Each year 200 supports are needed to hold the sloping face of a shuttle's 3 mm plastic dashboard from a steel cross beam ahead of it. With y rearward from the beam's front edge and z up from its underside, the beam covers y = 0 to 40 mm; the dashboard's inner face passes through y = 205, z = -30, falls rearward at 43° and takes an M5 screw at that point. A hand striking the stop button or bracing itself can push on one support with 150 N square to the face, inside a cabin that may be damp.

This is a short cantilever: the screw sits 165 mm behind the beam's rear edge. The 150 N push makes about 21 Nm there.

A strip of S235, 30 mm wide and 5 mm thick, has a section modulus of 125 mm³, so it sees 169 MPa. At 4 mm thick the stress would be 265 MPa, above yield.

The strip is laser-cut and bent once through 43°, with a 5 mm inside radius. Its long leg laps the whole 40 mm underside of the beam for welding. The short leg lies flat against the dashboard and ends 15 mm past the screw.

The hole is tapped M5 in the 5 mm sheet, so the screw goes in from the cabin side and no nut has to be held behind the panel. Bare S235 would rust in a damp cabin, so the support is painted with the beam after welding, its thread plugged meanwhile.

The part in FreeCAD (millimetres):

```python
"""Dash bracket. Laps under the cowl beam, and carries the dashboard's face.

The origin is the sharp corner of the dashboard's inner side, above the sloping face: y = 130, z = 40 from the beam's front edge and underside.
"""

import FreeCAD as App
import Part
from FreeCAD import Vector

X, Z = Vector(1, 0, 0), Vector(0, 0, 1)
TAB_T = 5
BEAM = (40, 40, 2)
COWL_Z = 862
COWL_BEAMS = (-190, 180)
DASH_LINE = ((-235, 882), (290, 882), (440, 742), (352, 646))
DASH_BRACKET_W = 30

HALF_BEAM = BEAM[0] / 2
DASH_ORIGIN = Vector(0, *DASH_LINE[1])
DASH_FACE = Vector(0, *DASH_LINE[2]) - DASH_ORIGIN

seat, slope, top = DASH_FACE * 0.5, DASH_FACE / DASH_FACE.Length, COWL_Z - HALF_BEAM - DASH_ORIGIN.z
tip, knee = seat + slope * (DASH_BRACKET_W / 2), seat + slope * ((top - seat.z) / slope.z)
end = Vector(0, COWL_BEAMS[1] - HALF_BEAM - DASH_ORIGIN.y, top)

# The sheet lies below the line tip, knee, end, and bends about one centre with inside radius TAB_T
inward, down = slope.cross(X), Z * -1
middle = (inward + down).normalize()
near, far = 2 * TAB_T, TAB_T
centre = knee + (inward + down) * (near / (1 + inward.dot(down)))

profile = Part.Wire([
    Part.LineSegment(tip, centre - inward * near).toShape(),
    Part.Arc(centre - inward * near, centre - middle * near, centre - down * near).toShape(),
    Part.LineSegment(centre - down * near, end).toShape(),
    Part.LineSegment(end, end + down * TAB_T).toShape(),
    Part.LineSegment(end + down * TAB_T, centre - down * far).toShape(),
    Part.Arc(centre - down * far, centre - middle * far, centre - inward * far).toShape(),
    Part.LineSegment(centre - inward * far, tip + inward * TAB_T).toShape(),
    Part.LineSegment(tip + inward * TAB_T, tip).toShape(),
])
bracket = Part.Face(profile).translated(X * (-DASH_BRACKET_W / 2)).extrude(X * DASH_BRACKET_W)
bore = Part.makeCylinder(5 / 2, 4 * TAB_T, seat - inward * (2 * TAB_T), inward)

result = bracket.cut(bore)
Part.show(result)
```
